The cooling inlet at the tip of a drone's foam nose needs a hard edge, which must also hold a small sensor.

- Datum: the propeller axis where it meets the nose's front face.
- The front face is about 56 mm wide and 40 high. Its opening is an ellipse of 46 x 32, 7 mm deep, and widens into an air duct behind.
- A propeller adapter 15 mm in diameter turns in the opening. The propeller hub's back face turns 11 mm ahead of the datum.
- Two magnets in that face pass 13 mm from the axis. A Hall sensor of 4 x 3 x 1.5 mm must face them directly below the axis; its lead is 1.6 mm thick.
- Loads: handling knocks only. Outdoors, grit, up to 40 °C.
- 300 a year.

Everything in this ring draws along the axis, so a plain two-part mould without slides could form it. But at 300 a year, and with the sensor's distance still to be proved, I sinter it in PA12, which needs no mould and takes knocks better than the foam edge behind it.

A spigot of 46 x 32 mm fills the nose opening for its full 7 mm and is glued there. Its 2 mm wall leaves an air passage of 42 x 28. In front, a lip of 52 x 38 covers the foam by 3 mm all round, with a 3 mm chamfer on its outer edge.

The lip is 6 mm long, so 5 mm remain to the turning hub. The sensor lies flush in the lip's front face, which puts it as near to the magnets as that gap allows; the signal at 5 mm is to be tested.

Its boss stands into the air passage but ends 10.3 mm from the axis, 2.8 mm clear of the adapter. A 2 mm hole leads the wire straight back into the duct.

The model, in CadQuery:

```python
"""Nose ring. Black lip of the cooling inlet; z points forward from the nose."""

import cadquery as cq

SINTER_GAP = 0.2  # on the size of what is bonded into a sintered piece
HULL = [(-250, 28, 68, 108, 88, 2.1), (-244, 37, 65, 111, 89, 2.2), (-232, 47, 60, 115, 91, 2.3), (-200, 64, 51, 121, 95, 2.5),
        (-150, 82, 41, 129, 99, 2.8), (-80, 94, 34, 134, 101, 3.0), (0, 97, 30, 137, 102, 3.1), (100, 97, 28, 139, 102, 3.2),
        (200, 97, 27, 140, 102, 3.2), (300, 97, 27, 141, 103, 3.2), (400, 95, 32, 143, 106, 3.2), (500, 89, 47, 145, 113, 3.1),
        (600, 77, 69, 147, 122, 3.0), (700, 61, 94, 149, 132, 3.0), (780, 59, 111, 150, 136, 3.2), (850, 59, 123, 148, 138, 3.4),
        (914, 58, 135, 143, 139, 3.4)]
RING_SIZE, RING_SPIGOT, RING_WALL, RING_Y = (52, 38), (46, 32), 2, (-256, -243)
INDEX_R = 13
INDEX_SENSOR = (4, 3, 1.5)
INDEX_BOSS = (7, 5.4)
SIGNAL_WIRE = 1.6

lip, spigot = HULL[0][0] - RING_Y[0], RING_Y[1] - HULL[0][0]

ring = (
    cq.Workplane("XY")
    .ellipse(RING_SIZE[0] / 2, RING_SIZE[1] / 2)
    .extrude(lip)
    .faces(">Z")
    .edges()
    .chamfer(3)
)
ring = ring.union(
    cq.Workplane("XY").ellipse(RING_SPIGOT[0] / 2, RING_SPIGOT[1] / 2).extrude(-spigot)
)
ring = ring.cut(
    cq.Workplane("XY")
    .ellipse(RING_SPIGOT[0] / 2 - RING_WALL, RING_SPIGOT[1] / 2 - RING_WALL)
    .extrude(20, both=True)
)

# holds the index sensor
boss = (
    cq.Workplane("XY", origin=(0, -INDEX_R, 0))
    .rect(*INDEX_BOSS)
    .extrude(lip)
    .edges("|Z")
    .fillet(1)
)
pocket = (
    cq.Workplane("XY", origin=(0, -INDEX_R, lip - INDEX_SENSOR[2]))
    .rect(INDEX_SENSOR[0] + SINTER_GAP, INDEX_SENSOR[1] + SINTER_GAP)
    .extrude(INDEX_SENSOR[2])
)
wire_hole = (
    cq.Workplane("XY", origin=(0, -INDEX_R, 0))
    .circle((SIGNAL_WIRE + 0.4) / 2)
    .extrude(lip)
)

result = ring.union(boss).cut(pocket).cut(wire_hole)
```
